Wanted: the part that keeps a shaft-mounted gearbox from turning with the conveyor roller it drives. Datum: the shaft's axis, seen on the gearbox's flat face.

- Gearbox: four M6 threads at the corners of a 60 mm square about the axis. Its hollow shaft, 35 mm across, turns flush with the face, and a 20 mm shaft passes through.
- Anchor: a fixed round bar, 20 mm in diameter, parallel to the shaft, 97 mm to one side and 45 mm below it, tapped M8 in its end. Its length can be cut to suit.
- Torque 22 N m, 40 N m at peak, either way.
- Washed daily.
- 40 a year.

Since the anchor bar can be cut to length, both fixings can lie in one plane, and the part becomes a flat plate without a fold. It is laser cut from 5 mm 304.

An 84 mm square with rounded corners covers the four gearbox screws. A 30 mm wide arm runs from it to the anchor, 107 mm from the axis. At 40 N m the anchor takes 40 / 0.107 = 374 N. Where the arm leaves the square, 61 mm from the anchor, that bends it in its own plane with 23 N m, or 30 MPa. The anchor slot keeps nearly 8 mm of metal on each side.

The middle hole is 44 mm, which clears the turning 35 mm hub by 4.5 mm all round.

In a plain 9 mm hole, the M8 screw would clamp the plate hard to the bar and leave it no play. The gearbox could not follow the run-out of the shaft, which already runs in two bearings of its own, and all the bearings would be loaded at every turn. So the anchor has a slot along the arm, 14.3 mm wide and 16.3 mm long, over a stainless sleeve 14 mm across, 5.5 mm long and bored for M8. The screw, with a 24 mm washer, clamps the sleeve and leaves the plate free: it can move 1.15 mm each way along the arm, and has 0.5 mm of play along the shaft. The torque bears on the sides of the slot.

The model, in build123d:

```python
"""Torque arm."""

from math import atan2, degrees, hypot
from build123d import *

CLEAR = {3: 3.4, 4: 4.5, 5: 5.5, 6: 6.6, 8: 9, 10: 11}  # clearance holes
BELT_TOP = 950
BELT_T = 2
ROLLER_D = 70
ROLLER_Z = BELT_TOP - BELT_T - ROLLER_D / 2
DRIVE_X = 862
GEARBOX_BOLT = 30
TORQUE_PIN, TORQUE_ARM_T = (765, 868), 5
ANCHOR_SLOT = (16.3, 14.3)  # long, wide; over a 14 mm sleeve that the M8 screw clamps, so that the plate stays free

pin = (TORQUE_PIN[0] - DRIVE_X, TORQUE_PIN[1] - ROLLER_Z)
with BuildPart() as arm:
    with BuildSketch():
        RectangleRounded(2 * GEARBOX_BOLT + 24, 2 * GEARBOX_BOLT + 24, 12)
        with Locations((pin[0] / 2, pin[1] / 2)):
            SlotCenterToCenter(hypot(*pin), 30, rotation=degrees(atan2(pin[1], pin[0])))
        Circle(22, mode=Mode.SUBTRACT)
        with GridLocations(2 * GEARBOX_BOLT, 2 * GEARBOX_BOLT, 2, 2):
            Circle(CLEAR[6] / 2, mode=Mode.SUBTRACT)
        with Locations(pin):
            SlotOverall(*ANCHOR_SLOT, rotation=degrees(atan2(pin[1], pin[0])), mode=Mode.SUBTRACT)
    extrude(amount=TORQUE_ARM_T)

result = arm.part
```
